Cameras hang on a rover's mast from a round crossbar. This is the half of the clamp that carries the camera.

- Crossbar: 50 mm outside diameter. Take its axis as the datum.
- The camera's mounting face is flat and lies 33 mm from the axis. It has M5 threads 18 mm to either side of the axis; some equipment uses only one of them.
- The other clamp half has two M6 clearance holes 70 mm apart, and its parting face stands 1 mm beyond the axis.
- The heaviest camera weighs 3 kg and hangs on two of these. Allow 5 g for bumps.
- The camera's screws go in before the clamp meets the bar, and must not touch it.
- Sixteen a year.

Five g on half of 3 kg is only 75 N, so the screws and the tool set the size, not the load. I make a block 84 mm wide and 15 mm thick, with a 25 mm radius for the bar and 8 mm of metal left behind it.

Its parting face stops 1 mm short of the axis. With the other half that leaves a 2 mm gap, so the M6 screws pinch the bar before the faces can touch. They thread straight into the block, and no nuts are needed.

The M5 screws enter from the bar's side. Their 9.5 mm counterbores leave 4.5 mm under the heads, which puts the heads below the bar's surface. The piece is milled from 6061 bar, turned over and faced, with the counterbores made from the parting face.

The part in build123d (millimetres):

```python
"""Clamp saddle."""

from build123d import *

CLEAR = {3: 3.4, 4: 4.5, 5: 5.5, 6: 6.6, 8: 9, 10: 11, 12: 13.5}
TUBE_D = 50
CLAMP_T = 15
CLAMP_SCREWS = 70
CLAMP_GAP = 1
CLAMP_BACK = 33
SADDLE_SCREWS = 36
SADDLE_GRIP = 4.5
DOWN = (Align.CENTER, Align.CENTER, Align.MAX)
CUT = Mode.SUBTRACT


def grid(dx, dy):
    return [(x * dx / 2, y * dy / 2) for x in ((-1, 1) if dx else (0,)) for y in ((-1, 1) if dy else (0,))]


def facing(point, way, across=None):
    """A place at point whose z looks along way."""
    return Location(Plane(origin=point, z_dir=way, x_dir=across or ((0, 1, 0) if abs(tuple(way)[0]) > 0.99 else (1, 0, 0))))


def drill(diameter, depth):
    """A hole down from each current location."""
    Cylinder(diameter / 2, depth, align=DOWN, mode=CUT)


with BuildPart() as saddle:
    with BuildSketch():
        with Locations((0, -(CLAMP_BACK + CLAMP_GAP) / 2)):
            RectangleRounded(CLAMP_SCREWS + 14, CLAMP_BACK - CLAMP_GAP, 2)
        Circle(TUBE_D / 2, mode=CUT)
    extrude(amount=CLAMP_T / 2, both=True)
    with Locations(*[facing((x, 0, 0), (0, 1, 0)) for x, _ in grid(CLAMP_SCREWS, 0)]):
        drill(6, CLAMP_BACK)  # M6
    with Locations(*[facing((x, 0, 0), (0, 1, 0)) for x, _ in grid(SADDLE_SCREWS, 0)]):
        drill(CLEAR[5], CLAMP_BACK)
        drill(9.5, CLAMP_BACK - SADDLE_GRIP)

result = saddle.part
```
